- Keeps fingers and spatter out of the mesh between a tilt pinion and its gear sector, on a welding positioner. One per machine, 150 a year.
- Datum: the pinion's axis, and the front face of a round back plate of 88 mm radius that carries the guard.
- Pinion: 144 mm over the teeth, from 4 to 64 mm in front of the plate. Its end bolt reaches 85 mm.
- Sector: 384 mm tip radius, its axis 444 mm from the pinion's. It runs from 9 to 59 mm in front of the plate and turns both ways, so either side of the mesh can draw a finger in.
- The frame's side plate stands 91 mm in front of the back plate and closes that end.
- The pinion, already on its shaft, is pushed in from the front after the guard is mounted.
- No working load; grease and grinding dust.

Both sides of the mesh can trap a finger, so the guard has to wrap the pinion and come close to the sector above and below it. A strip of 2 mm DC01 does this: it is laser-cut and rolled to 78 mm inside radius over 240°. That clears the tooth tips by 6 mm.

The last 20 mm at each end stay straight and run on as tangents. These lips end about 7 mm from the sector's tips and cover both nips from outside its rim, without a separate bend.

The band is 84 mm wide. It covers the pinion's full width and stops 7 mm short of the side plate, so the frame serves as its front wall. With that end open, the pinion goes in along its axis.

The lips alone leave the mesh open beside the sector. Between the sector's front face and the side plate there are 91 − 59 = 32 mm, where a finger could pass round the lips' ends into either nip; behind the sector there are 9 mm, enough for a fingertip. So two more strips of the same sheet cross the 91° between the lips' ends, rolled to √(78² + 20²) = 80.5 mm inside radius and butt-welded to those ends: one from 63 to 84 mm in front of the back plate, the other from 0 to 5 mm. Each stays 4 mm clear of the sector, too narrow a gap for a fingertip, and the pinion still goes in from the front.

The band's outside radius of 80 mm leaves an 8 mm ledge on the back plate for the weld; the strip behind the sector leaves 5.5 mm. The weldment is painted.

CAD program (build123d, mm):

```python
"""Pinion guard. A band rolled round the tilt pinion; its lips, toward +x, reach close to the sector on both sides of the mesh,
and a strip on each side of the sector joins them"""

from math import cos, radians, sin
from build123d import *

SHROUD_R, SHROUD_W, SHROUD_GAPE, SHROUD_LIP = 78, 84, 60, 20  # the tilt pinion's guard
GUARD_T = 2
SECTOR_FROM, SECTOR_TO, SECTOR_GAP = 9, 59, 4  # the sector, in front of the back plate, and the air on each side of it
STRIPS = ((0, SECTOR_FROM - SECTOR_GAP), (SECTOR_TO + SECTOR_GAP, SHROUD_W))


def polar(r, angle):
    return r * cos(radians(angle)), r * sin(radians(angle))


lip = Vector(polar(SHROUD_LIP, SHROUD_GAPE - 90))
sides = [(Vector(polar(r, SHROUD_GAPE)), r) for r in (SHROUD_R, SHROUD_R + GUARD_T)]
tips = [start + lip for start, _ in sides]  # the inner and outer corner of a lip's end
with BuildSketch() as strip:  # from one lip's end to the other's
    with BuildLine():
        butt = Line(*tips)
        mirror(butt, Plane.XZ)
        for tip, t in zip(tips, (0, GUARD_T)):
            ThreePointArc(tip, (tips[0].length + t, 0), (tip.X, -tip.Y))
    make_face()
with BuildPart() as guard:
    with BuildSketch():
        with BuildLine():
            end = Polyline(sides[0][0], sides[0][0] + lip, sides[1][0] + lip, sides[1][0])
            mirror(end, Plane.XZ)
            for start, r in sides:
                ThreePointArc(start, (-r, 0), (start.X, -start.Y))
        make_face()
    extrude(amount=SHROUD_W)
    for back, front in STRIPS:  # the sector runs between them
        extrude(Pos(0, 0, back) * strip.sketch, front - back, dir=(0, 0, 1))

result = guard.part
```
